For a toy robot's left arm, design the front shell; a back shell closes it. Take as datum the point on the shoulder's axis 12.6 mm inside the armour's outer face; the axis dips 16° outward, and a square tenon of 10.6 mm, corner forward, carries the arm from 14.3 to 17.6 mm along it, then widens. The forearm's axis is upright, 24 mm out and 14 mm behind, and ends 111 mm down, where it must hold a muzzle's flange (38.6 mm across, 107.4 to 109.1 mm down) on a 36.4 mm neck. The back shell has screw sockets of 5.6 mm at (out, behind, down) 22, 6, 18; 24, 3, 55; and 24, 4, 94 mm, for 2.6 × 8 tapping screws. A trim bar with 2.4 mm pegs goes on the forearm's front, 28 mm out, 64 and 83 mm down. Children twist and drop the arm; 100,000 a year.

The forearm lies 14 mm behind the shoulder, and that decides the seam. On one flat plane, one of the two would be cut off its middle and lock in the mould. So the seam runs through the shoulder's axis at the top, slopes back at the elbow and follows the forearm's axis below, and the mould's parting follows it.

The shell is ABS with 1.5 mm walls. The forearm is a barrel of 50.6 mm. At the shoulder the end wall is 2.7 mm, because the tenon's torque enters there. The tenon stands corner forward, so each shell needs only a V-notch, which the mould can release.

Three bosses of 5.4 mm enter the back shell's sockets by 1 mm and line up the halves before the screws bite. Lips of 1 mm along the forearm keep the thin edges flush. The muzzle's flange drops into half a groove at the wrist, and two 2.5 mm holes take the bar's pegs.

The round discs on the forearm's flanks have raised middles, which step up 0.1 mm from the ring round them and crown at 0.3 mm. Middles sunk by 0.25 mm would be undercuts, which the mould can't release. The discs are cored out from the seam to a wall of 1.5 mm, about 2 mm at the bevel; solid, they would be about 4 mm thick, which leaves sink marks and slows the cooling. The back shell carries the other half of each disc, so its designer is asked for the same middles and cores: against middles sunk by 0.25 mm, these would stand 0.35 mm proud at the seam.

The model, in build123d:

```python
"""Left arm front, in its place on the robot: x is out, y behind and z up, and the brief's datum lies at SHOULDER."""

import math
from bisect import bisect
from functools import cache, partial
from itertools import accumulate
from build123d import *

ARC = "arc"  # in place of a corner radius: an arc runs through this point, from the one before to the next
WALL = 1.5
SHELL_DRAFT, END_DRAFT, RIB_DRAFT = 2, 1, 0.6
PARTING = -1.2  # bosses are trimmed this deep inside the shell's skin, so that they root in its wall
LIP_IN, LIP_HIGH, LIP_PLAY = 0.8, 1, 0.1  # a lip on each front shell, so far inside its skin, laps into the back shell; its stretches are boxes (x from, to, z from, to)
LINE_WIDTH, LINE_DEPTH = 0.8, 0.4  # panel lines
PEG_HOLE = 2.5
PILOT_D, PILOT_DEPTH, CLEAR_D = 2.05, 7.6, 2.9
BOSS_D, WELL_D, TUBE_D, WELL_FLOOR, SPIGOT = 5.4, 5.6, 8.2, 1.8, 1
SHOULDER, SHOULDER_TILT = (60, 0, 286), 16
TENON = 7.5
TENON_END = 17.6
UPPER_ARM = [(243, 14, 13.5, 14, 84), (252, 14.4, 13.6, 15, 83.4), (262, 16.5, 11, 19.5, 80), (273, 19.5, 7.6, 23, 73), (283, 19, 9.4, 17.5, 68),
             (290, 15, 7.5, 11, 65.5), (295, 8, 4, 5, 64.5)]
ARM_END, ARM_END_WALL, ARM_FLANGE_R = 14.6, 2.7, 19  # along the shoulder's axis
FOREARM_X, ELBOW_BACK, ELBOW_Z = 84, 14, (251, 274)
TRIM_OUT = 4
BARREL_R, BARREL_Z, BARREL_TOP, WRIST_Z, WRIST_R, WRIST_FLANGE_R = 25.3, 213, 240, 175, 18.2, 19.3
WRIST_FLANGE = (176.9, 178.6)
ARM_DISC_R = 8.6
ARM_LINE = [(83, 272), (88.5, 263, 30), (90, 254)]
ARM_LIPS = [(55, 113, 186, 202), (55, 113, 224, 238)]
ARM_SCREWS = [(82, 6, 268), (FOREARM_X, 3, 231), (FOREARM_X, 4, 192)]
BAR_PEGS = (222, 203)
FRONT, BACK = -1, 1  # the two sides of a shell's seam, along y


def box_outline(u0, u1, v0, v1, radius=0):
    return [(u0, v0, radius), (u1, v0, radius), (u1, v1, radius), (u0, v1, radius)]


def shifted(points, by, closed=True):
    """A line of points (u, v, corner radius) moved to its right."""
    flat, out = [Vector(*p[:2]) for p in points], []
    for k, p in enumerate(flat):
        a, b = (p - flat[k - 1]).normalized(), (flat[(k + 1) % len(flat)] - p).normalized()
        a, b = (b if not closed and k == 0 else a), (a if not closed and k == len(flat) - 1 else b)
        spot = p + Vector(a.Y + b.Y, -a.X - b.X) * (by / (1 + a.dot(b)))
        radius = points[k][2] if len(points[k]) > 2 else 0
        out.append((spot.X, spot.Y, radius if radius in (0, ARC) else max(radius + by * math.copysign(1, a.cross(b).Z), 0.2)))
    return out


def grown(points, by):
    area = sum(a[0] * b[1] - a[1] * b[0] for a, b in zip(points, points[1:] + points[:1]))
    return shifted(points if area > 0 else points[::-1], by)


def outline(points, plane=Plane.XY):
    """A closed wire through points (u, v, corner radius)."""
    flat, runs = [plane.from_local_coords((p[0], p[1], 0)) for p in points], []
    for k, p in enumerate(flat):
        before, after, radius = flat[k - 1], flat[(k + 1) % len(flat)], (*points[k], 0)[2]
        if radius in (0, ARC):
            runs.append((before, p, after) if radius else (p,))
            continue
        half = math.radians((before - p).get_angle(after - p)) / 2
        run = min(radius / math.tan(half), 0.48 * (before - p).length, 0.48 * (after - p).length)
        a, b = (before - p).normalized(), (after - p).normalized()
        runs.append((p + a * run, p + (a + b).normalized() * (run * (1 - math.sin(half)) / math.cos(half)), p + b * run))
    edges = []
    for run, following in zip(runs, runs[1:] + runs[:1]):
        if len(run) == 3:
            edges.append(Edge.make_three_point_arc(*run))
        if (following[0] - run[-1]).length > 1e-6:
            edges.append(Edge.make_line(run[-1], following[0]))
    return Wire(edges)


def sheet(axis, at):
    """The plane square to an axis; its u, v are y, z for "x", x, z for "y" and x, y for "z"."""
    return {"x": Plane.YZ.offset(at), "y": Plane.XZ.offset(-at), "z": Plane.XY.offset(at)}[axis]


def prism(points, axis, start, end, draft=0.0, true_at=None):
    """An outline drawn out along an axis. It narrows from start to end by the draft, and has its given size at true_at."""
    true_at, slope = start if true_at is None else true_at, math.copysign(math.tan(math.radians(draft)), (end - start) * draft)
    wires = [outline(grown(points, (true_at - at) * slope), sheet(axis, at)) for at in (start, end)]
    if not draft:
        return Solid.extrude(Face(wires[0]), sheet(axis, end).origin - sheet(axis, start).origin)
    return Solid.make_loft(wires, ruled=True)


def fused(shapes):
    return shapes[0].fuse(*shapes[1:]) if len(shapes) > 1 else shapes[0]


def turned(profile, origin=(0, 0, 0), axis=(0, 0, 1), seam=None, angle=360):
    """A profile of (radius, height, corner radius) revolved about an axis."""
    axis = Vector(axis).normalized()
    seam = Vector(seam) if seam else Plane(origin, z_dir=axis).x_dir
    return Solid.revolve(Face(outline(profile, Plane(origin, x_dir=seam, z_dir=seam.cross(axis)))), angle, Axis(origin, axis))


def rod(d, start, end, d_end=None):
    start, end = Vector(start), Vector(end)
    plane, length = Plane(start, z_dir=end - start), (end - start).length
    return Solid.make_cone(d / 2, d_end / 2, length, plane) if d_end and d_end != d else Solid.make_cylinder(d / 2, length, plane)


def smooth(rows, count):
    """Rows at even steps, on curves that pass through the given ones without overshoot."""
    steps = [math.hypot(b[0] - a[0], max(abs(v - u) for u, v in zip(a[1:], b[1:]))) for a, b in zip(rows, rows[1:])]
    rates = [[(v - u) / h for u, v in zip(a, b)] for a, b, h in zip(rows, rows[1:], steps)]
    slopes = [rates[0], *([2 * p * q / (p + q) if p * q > 0 else 0 for p, q in zip(a, b)] for a, b in zip(rates, rates[1:])), rates[-1]]
    out = []
    for i in range(count):
        s, k = i * sum(steps) / (count - 1), 0
        while k < len(steps) - 1 and s > steps[k]:
            s, k = s - steps[k], k + 1
        t, h = s / steps[k], steps[k]
        out.append([(1 + 2 * t) * (1 - t) ** 2 * a + t * (1 - t) ** 2 * h * p + t * t * (3 - 2 * t) * b + t * t * (t - 1) * h * q
                    for a, b, p, q in zip(rows[k], rows[k + 1], slopes[k], slopes[k + 1])])
    return out


def offset_rows(rows, by):
    """Rows (z, half width, front, back, centre) of the surface that lies so far outside."""
    out = []
    for k, row in enumerate(rows):
        a, b = rows[max(k - 1, 0)], rows[min(k + 1, len(rows) - 1)]
        slopes = [(b[i] - a[i]) / (b[0] - a[0]) for i in (1, 2, 3)]
        mean = sum(slopes) / 3
        rise = -by * mean / math.hypot(1, mean)
        out.append((row[0] + rise, *(r + by * math.hypot(1, s) + s * rise for r, s in zip(row[1:4], slopes)), row[4]))
    return out


def arch(x, y, z, half, depth, fullness, lean=0.0, skew=0.0, tilt=0.0):
    """Half a section, from x + half round to x - half. Fullness 2 is an ellipse; its flanks lean in for draft, and its crown lies skew to the side."""
    lean = min(lean * abs(depth), 0.5 * half)
    turns = [k * math.pi / 200 for k in range(201)]
    rises = [math.sin(t) ** (2 / fullness) if 0 < k < 200 else 0 for k, t in enumerate(turns)]
    fine = [Vector(x + (half - lean * r) * math.copysign(abs(math.cos(t)) ** (2 / fullness), math.cos(t)) + skew * r ** 4, y + depth * r, z + tilt * abs(depth) * r) for t, r in zip(turns, rises)]
    run = [0, *accumulate((b - a).length for a, b in zip(fine, fine[1:]))]
    spots = [(bisect(run, s := run[-1] * k / 12) - 1, s) for k in range(1, 12)]
    points = [fine[0], *(fine[i] + (fine[i + 1] - fine[i]) * ((s - run[i]) / (run[i + 1] - run[i])) for i, s in spots), fine[-1]]
    ways = [Vector(-lean, way * depth, way * tilt * abs(depth)).normalized() * (run[-1] / 12) for way in (1, -1)]
    return Edge.make_spline(points, ways, parameters=list(range(13)), scale=False)


@cache
def half_body(rows, side, by=0.0, fullness=2.5, y=0.0, skew=0.0, ends=(0, 0), count=16):
    """One side of a sculpted body, lofted through rows (z, half width, front, back, centre x) and grown by so much. It reaches a little past its seam.
    y: the seam, or the seam as a function of z. ends: how far its bottom and top are moved out. With count=0 the rows are joined by straight flanks."""
    rows, seam, arches = [(*r, 0)[:5] for r in rows], y if callable(y) else lambda z: y, []
    past = (1.6 if callable(y) else 1) - 0.2 * by
    flank = shifted([(r[1], r[0]) for r in rows], by, False)
    laid = offset_rows(smooth(rows, count), by) if count else [(z, *(v + half - r[1] for v in r[1:4]), r[4]) for r, (half, z, _) in zip(rows, flank)]
    for k, near, move in ((0, 1, -ends[0]), (-1, -2, ends[1])):
        if move:
            share = (rows[k][0] + move - laid[k][0]) / (laid[near][0] - laid[k][0])
            laid[k] = [u + (v - u) * share for u, v in zip(laid[k], laid[near])]
    for z, half, front, back, x in laid:
        tilt = math.tan(math.radians(END_DRAFT)) * (1 - 2 * (z - laid[0][0]) / (laid[-1][0] - laid[0][0]))
        depth = side * ((back if side > 0 else front) + past)
        arches.append(arch(x, seam(z) - side * past, z, half, depth, fullness, math.tan(math.radians(SHELL_DRAFT)), skew, tilt))
    chords = [Edge.make_line(edge @ 1, edge @ 0) for edge in arches]
    if callable(y):
        return Solid.make_loft([Wire(pair) for pair in zip(arches, chords)])
    skin = Shell.make_loft([Wire([edge]) for edge in arches], ruled=not count)
    rims = [edge for edge in skin.edges() if abs((edge @ 0.5).Y - y + side * past) < 0.01]
    return Solid(Shell([*skin.faces(), *(Face(Wire([arches[k], chords[k]])) for k in (0, -1)), Face(Wire([*rims, chords[0], chords[-1]]))])).fix()


def lines(paths, axis, start, end, width=LINE_WIDTH):
    """Thin walls along open paths, to cut panel lines with."""
    return [prism(shifted(p, width / 2, False) + shifted(p, -width / 2, False)[::-1], axis, start, end) for p in paths]


def seam_strips(skin, outer, inner, stretches, y, start, end, wider=0.0):
    """What lies between two offsets of a skin on its seam, drawn out along y. skin: the body, as a function of its offset."""
    plane = Face.make_rect(800, 800, sheet("y", y))
    band = (skin(outer) & plane) - (skin(inner) & plane)
    faces = [face for box in stretches for face in (band & Face(outline(grown(box_outline(*box), wider), sheet("y", y)))).faces()]
    return [Solid.extrude(Pos(0, start) * face, (0, end - start, 0)) for face in faces]


def laps(skin, side, stretches, y=0.0):
    """The lips of a front shell, or the rebates that take them in a back shell. skin: the body, as a function of side and offset."""
    if side == FRONT:
        return seam_strips(partial(skin, side), -LIP_IN, 0.05 - WALL, stretches, y, -0.3, LIP_HIGH)
    return seam_strips(partial(skin, side), LIP_PLAY - LIP_IN, -WALL - 0.2, stretches, y, -0.3, LIP_HIGH + LIP_PLAY, 3 * LIP_PLAY)


LAP = {FRONT: Mode.ADD, BACK: Mode.SUBTRACT}


def screw_tube(at, way=(0, 1, 0), reach=62, nose=False):
    """The tube in which a screw's head sits, and its hollow. Its socket takes the tip of the other half's boss; the nose is not used here."""
    wider = reach * math.tan(math.radians(RIB_DRAFT))
    tip = [(0, 0), (BOSS_D / 2, 0), (BOSS_D / 2, SPIGOT), (TUBE_D / 2, SPIGOT)] if nose else [(0, -SPIGOT), (TUBE_D / 2, -SPIGOT)]
    socket = [(0, -2), (CLEAR_D / 2, -2)] if nose else [(0, -2), (WELL_D / 2, -2), (WELL_D / 2, 0), (CLEAR_D / 2, 0)]
    floor = WELL_FLOOR + 0.4 * nose
    return (turned([*tip, (TUBE_D / 2 + wider, reach), (0, reach)], at, way),
            turned([*socket, (CLEAR_D / 2, floor), (WELL_D / 2, floor), (WELL_D / 2 + wider, reach + 2), (0, reach + 2)], at, way))


def screw_boss(at, way=(0, 1, 0), reach=30, shoulder=False, tall=False):
    """The boss that a screw cuts its thread in, and its pilot hole. One with a shoulder is stouter; that and a tall one are cored deeper. Neither is used here."""
    wider, root, deep = reach * math.tan(math.radians(RIB_DRAFT)), BOSS_D / 2 + 0.5 * shoulder, PILOT_DEPTH + 11 * (shoulder or tall)
    step = [(BOSS_D / 2, -SPIGOT), (root, -SPIGOT)] * shoulder
    return (turned([(0, 0), (BOSS_D / 2 - 0.3, 0), (BOSS_D / 2, -0.4), *step, (root + wider, -reach), (0, -reach)], at, way),
            turned([(0, 0.5), (PILOT_D / 2 + 0.5, 0.5), (PILOT_D / 2, -0.4), (PILOT_D / 2 - deep / 105, -deep), (0, -deep)], at, way))


def screw_mounts(places, side, **kind):
    """Bosses in a front half or tubes in a back half: all their solids, and all their hollows."""
    return zip(*((screw_boss if side == FRONT else screw_tube)(at, **kind) for at in places))


def disc(centre, way, radius, high, by=0.0, sunk=0.25, dome=0.0, side=BACK):
    """A bevelled styling disc with a sunk middle, or a raised one if sunk is negative; its face lies so high above centre. Shrunk by so much, it is the room inside."""
    r, face = radius + by, high + by
    rim = [(0, by), (r, by), (r - 0.1, face - 0.3 * radius), (r - 0.22 * radius, face - 0.14)]
    middle = [(0.58 * r, face), (0.52 * r, face - sunk)] + ([(0.3 * r, face - sunk + 0.67 * dome, ARC)] if dome else []) + [(0, face - sunk + (dome or 0.2))]
    return turned(rim + ([(0, face + 0.15)] if by else middle), centre, way, None if abs(Vector(way).Y) else (0, -side, 0))


SHOULDER_FRAME = Pos(SHOULDER) * Rot(0, SHOULDER_TILT, 0)  # x along the left arm's axis
FOREARM, TRIM_X = (FOREARM_X, ELBOW_BACK, 0), FOREARM_X + TRIM_OUT


def diamond(wide, high):
    return [(wide, 0), (0, high), (-wide, 0), (0, -high)]


def elbow_line(z):
    """The upper arm runs back to the elbow, which is a fixed bend."""
    t = min(max((ELBOW_Z[1] + 4 - z) / (ELBOW_Z[1] - ELBOW_Z[0] + 8), 0), 1)
    return ELBOW_BACK * t * t * (3 - 2 * t)


def arm_side(side, inset=0.0):
    """All that lies on one side of the arm's cranked seam."""
    seam = [(ELBOW_BACK + inset, 100), (ELBOW_BACK + inset, ELBOW_Z[0]), (inset, ELBOW_Z[1]), (inset, 360)]
    return prism([*seam, (100 * side, 360), (100 * side, 100)], "x", 0, 160)


def barrel(side, by):
    r, bottom = BARREL_R + by, WRIST_FLANGE[1] + 0.2 if by < 0 else WRIST_Z + 3
    collar = [(17.6 + by, BARREL_TOP + 1 + by), (16.6 + by, BARREL_TOP + 9 + by), (0, BARREL_TOP + 16 + by)]
    return turned([(0, bottom), (r - 4.8, bottom), (r - 4.7, WRIST_Z + 9), (r, BARREL_Z, ARC), (r - 4.6, BARREL_TOP + 0.7 * by), *collar], FOREARM, seam=(0, -side, 0))


def upper_arm_skin(side, by):
    return half_body(tuple(UPPER_ARM), side, by, 2.1, elbow_line, count=14)


@cache
def arm_body(side, by):
    """Shoulder flange, upper arm and forearm."""
    end, r = ARM_END + (ARM_END_WALL - WALL - by if by else 0), ARM_FLANGE_R + 2.5 * by
    limit = SHOULDER_FRAME * prism(box_outline(end, 90, -90, 60), "y", -20 * side, 40 * side, RIB_DRAFT, 0)
    flange = SHOULDER_FRAME * turned([(0, ARM_END - 2), (r, ARM_END - 2), (r, ARM_END + 2.2 - by / 3), (9, ARM_END + 7.5 + 1.2 * by), (0, ARM_END + 9 + by)], axis=(1, 0, 0), seam=(0, -side, 0))
    return ((upper_arm_skin(side, by) + flange) & limit) + barrel(side, by)


@cache
def arm_core(side):
    return arm_body(side, PARTING) + arm_side(-side, 0.5 * side)


@cache
def arm_laps(side):
    return laps(barrel, side, ARM_LIPS, ELBOW_BACK)


def arm_notches():
    """Openings on the seam: the square for the hub's tenon, and the wrist with its groove."""
    low, high = WRIST_FLANGE
    wrist = [(0, WRIST_Z - 2), (WRIST_R + 0.1, WRIST_Z - 2), (WRIST_R + 0.1, low - 0.2), (WRIST_FLANGE_R + 0.15, low - 0.1), (WRIST_FLANGE_R + 0.15, high + 0.1),
             (WRIST_R - 1, high + 0.25), (WRIST_R - 1, high + 3), (0, high + 3)]
    return [SHOULDER_FRAME * prism(diamond(TENON + 0.05, TENON + 0.05), "x", ARM_END - 2, TENON_END + 1), turned(wrist, FOREARM, seam=(1, 0, 0))]


@cache
def arm_half(side):
    bosses, holes = screw_mounts(ARM_SCREWS, side)
    high = WRIST_FLANGE[1]
    cuff = [(0, WRIST_Z - 0.8), (19.6, WRIST_Z), (20.9, WRIST_Z + 1.4), (20.9, WRIST_Z + 4.6), (19.8, WRIST_Z + 5.4), (0, WRIST_Z + 5.4)]
    band = [(19, WRIST_Z + 8), (21.5, WRIST_Z + 9.4), (22.2, WRIST_Z + 12.4), (19, WRIST_Z + 14)]
    with BuildPart() as half:
        add(arm_body(side, 0))
        add([turned(profile, FOREARM, seam=(0, -side, 0)) for profile in (cuff, band)])
        add([disc((FOREARM_X + way * 21, ELBOW_BACK, BARREL_Z), (way, 0, 0), ARM_DISC_R, 6.4, sunk=-0.1, side=side) for way in (1, -1)])  # raised middles, which the mould can release
        if side == BACK:
            add(disc((FOREARM_X, ELBOW_BACK + 21, BARREL_Z - 3), (0, 1, 0), ARM_DISC_R, 6.2, sunk=0.9))
        add(arm_body(side, -WALL), mode=Mode.SUBTRACT)
        add([disc((FOREARM_X + way * 21, ELBOW_BACK, BARREL_Z), (way, 0, 0), ARM_DISC_R, 6.4, -WALL, side=side) for way in (1, -1)], mode=Mode.SUBTRACT)  # cores out the discs from the seam
        add(turned([(0, high - 1), (19.4, high - 1), (19.4, high + 1.9), (0, high + 1.1)], FOREARM, seam=(0, -side, 0)))  # wall over the wrist's groove
        add(arm_side(side), mode=Mode.INTERSECT)
        add(fused(list(bosses)) & arm_core(side))
        add([*holes, *arm_notches()], mode=Mode.SUBTRACT)
        add(arm_laps(side), mode=LAP[side])
        if side == BACK:  # key for the muzzle
            add(Pos(FOREARM) * wrist_key(-0.1, WRIST_FLANGE[0] - 0.5, high + 0.5))
        groove = lines([ARM_LINE], "y", -20 if side == FRONT else 2, 12 if side == FRONT else 35)[0]
        add((groove - upper_arm_skin(side, -LINE_DEPTH)) & arm_side(side, 3 * side), mode=Mode.SUBTRACT)
    return half.part


@cache
def make_left_arm_front():
    with BuildPart() as arm:
        add(arm_half(FRONT))
        add([rod(PEG_HOLE, (TRIM_X, -4, z), (TRIM_X, -15, z)) for z in BAR_PEGS], mode=Mode.SUBTRACT)
    return arm.part


def wrist_key(by, low, high):
    """A wedge at the back of the wrist's groove, which keeps the muzzle from turning."""
    return prism(grown([(-1, WRIST_R + 0.1), (1, WRIST_R + 0.1), (2, WRIST_FLANGE_R + 0.8), (-2, WRIST_FLANGE_R + 0.8)], by), "z", low, high)


result = make_left_arm_front()
```
